Most of the electronics in the base of a small robot sit on this one part, above the battery. Coordinates are from its middle, in mm.

- Support: four M4 pillars at (±124, ±57).
- Boards on 8 mm standoffs, M3 holes 4 mm in from each corner: 140 x 100 at (-46, 0); 80 x 48 at (-66, ±86). They need air from below.
- Units held by M3 screws: charger at (76, -60), screws 102 apart in y; two converters at (48, 34) and (86, 34), screws 58 apart in y.
- Four brake resistors at y = 96, x = 28, 57, 86 and 115, with two M3 holes each, 19.8 x 18.3 apart on the diagonal. Each sheds 3 W in a stop.
- Leads pass through at (0, ±95) and (118, 3), in grommets for 20 mm holes in 2 mm sheet. Earth stud M4 at (18, -70).
- Total load 0.7 kg. Free room: x within ±140, and 17 below the underside.
- 12 a year.

A plate full of holes that also has to draw heat from the resistors is a job for laser-cut aluminium. I use 2 mm 5052-H32, 266 x 248 mm, which suits the grommets and keeps 7 mm clear of the room's limit at each side.

The pillars stand 248 mm apart in x, and a flat 2 mm sheet would drum over that span. The two edges along x are therefore folded down into lips, 15 mm deep over all. They reach 13 mm below the underside, inside the 17 mm allowed.

All M3 fixings are 4.2 mm holes for pressed-in nuts or standoffs, so boards and units are screwed down from above without a spanner beneath. Under the large board a window of 104 x 70 mm lets air through, and under each small one 54 x 32 mm. These leave a rim of sheet round the standoffs. The resistors lie on solid sheet, which spreads their heat.

The part in CadQuery (millimetres):

```python
"""Shelf."""

import cadquery as cq

THIN = 2
PILLAR = (124, 57)
SHELF_HALF = (133, 124)
SHELF_LIP = 15
BOARD_EDGE = 4
CONTROL_BOARD, CONTROL_AT = (140, 100), (-46, 0)
DRIVER_BOARD, DRIVER_AT = (80, 48), (-66, 86)
CHARGER, CHARGER_AT = (72, 90, 32), (76, -60)
CONVERTER, CONVERTER_AT, REGULATOR_AT = (32, 46, 18), (48, 34), (86, 34)  # the monitor's regulator has the same case
RESISTOR_HOLES = (19.8, 18.3)
RESISTOR_X, RESISTOR_PITCH, RESISTOR_Y = 28, 29, 96
EAR = 6
GROMMETS = ((0, 95), (0, -95), (118, 3))
GROMMET_HOLE = 20
EARTH_AT = (18, -70)
CLEAR = {2.5: 2.9, 3: 3.4, 4: 4.5, 5: 5.5, 6: 6.6}
CLINCH = {3: (6.3, 1.5, 4.2), 4: (7.9, 2, 5.4), 5: (8.7, 2, 6.4), 6: (11, 4, 8.7)}  # body, height, hole
SIDES = (-1, 1)


def corners(x, y):
    return [(sx * x, sy * y) for sx in SIDES for sy in SIDES]


def bent(length, width, height, t):
    """A sheet bent down along both sides, its top at t; every inner radius is one thickness."""
    base = cq.Workplane("XY", origin=(0, 0, t - height))
    outer = base.box(length, width, height, centered=(True, True, False)).edges("|X and >Z").fillet(2 * t)
    inner = base.box(length, width - 2 * t, height - t, centered=(True, True, False)).edges("|X and >Z").fillet(t)
    return outer.cut(inner)


def board_holes(size, at=(0, 0)):
    return [(at[0] + x, at[1] + y) for x, y in corners(size[0] / 2 - BOARD_EDGE, size[1] / 2 - BOARD_EDGE)]


def window(length, width, radius, at):
    return (
        cq.Workplane("XY", origin=(at[0], at[1], 0))
        .box(length, width, THIN, centered=(True, True, False))
        .edges("|Z")
        .fillet(radius)
    )


STANDOFFS = board_holes(CONTROL_BOARD, CONTROL_AT) + [p for s in SIDES for p in board_holes(DRIVER_BOARD, (DRIVER_AT[0], s * DRIVER_AT[1]))]
UNIT_SCREWS = [(x, y + s * (size[1] / 2 + EAR)) for size, (x, y) in ((CHARGER, CHARGER_AT), (CONVERTER, CONVERTER_AT), (CONVERTER, REGULATOR_AT)) for s in SIDES]
RESISTORS = [(RESISTOR_X + k * RESISTOR_PITCH, RESISTOR_Y) for k in range(4)]
RESISTOR_SCREWS = [(x + s * RESISTOR_HOLES[0] / 2, y + s * RESISTOR_HOLES[1] / 2) for x, y in RESISTORS for s in SIDES]

shelf = bent(2 * SHELF_HALF[0], 2 * SHELF_HALF[1], SHELF_LIP, THIN)
for d, places in (
    (CLEAR[4], corners(*PILLAR)),
    (CLINCH[3][2], STANDOFFS + UNIT_SCREWS + RESISTOR_SCREWS),
    (GROMMET_HOLE, GROMMETS),
    (4, [EARTH_AT]),
):
    shelf = shelf.cut(cq.Workplane("XY").pushPoints(places).circle(d / 2).extrude(THIN))

# air under the boards
shelf = shelf.cut(window(CONTROL_BOARD[0] - 36, CONTROL_BOARD[1] - 30, 10, CONTROL_AT))
for s in SIDES:
    shelf = shelf.cut(window(DRIVER_BOARD[0] - 26, DRIVER_BOARD[1] - 16, 8, (DRIVER_AT[0], s * DRIVER_AT[1])))

result = shelf
```
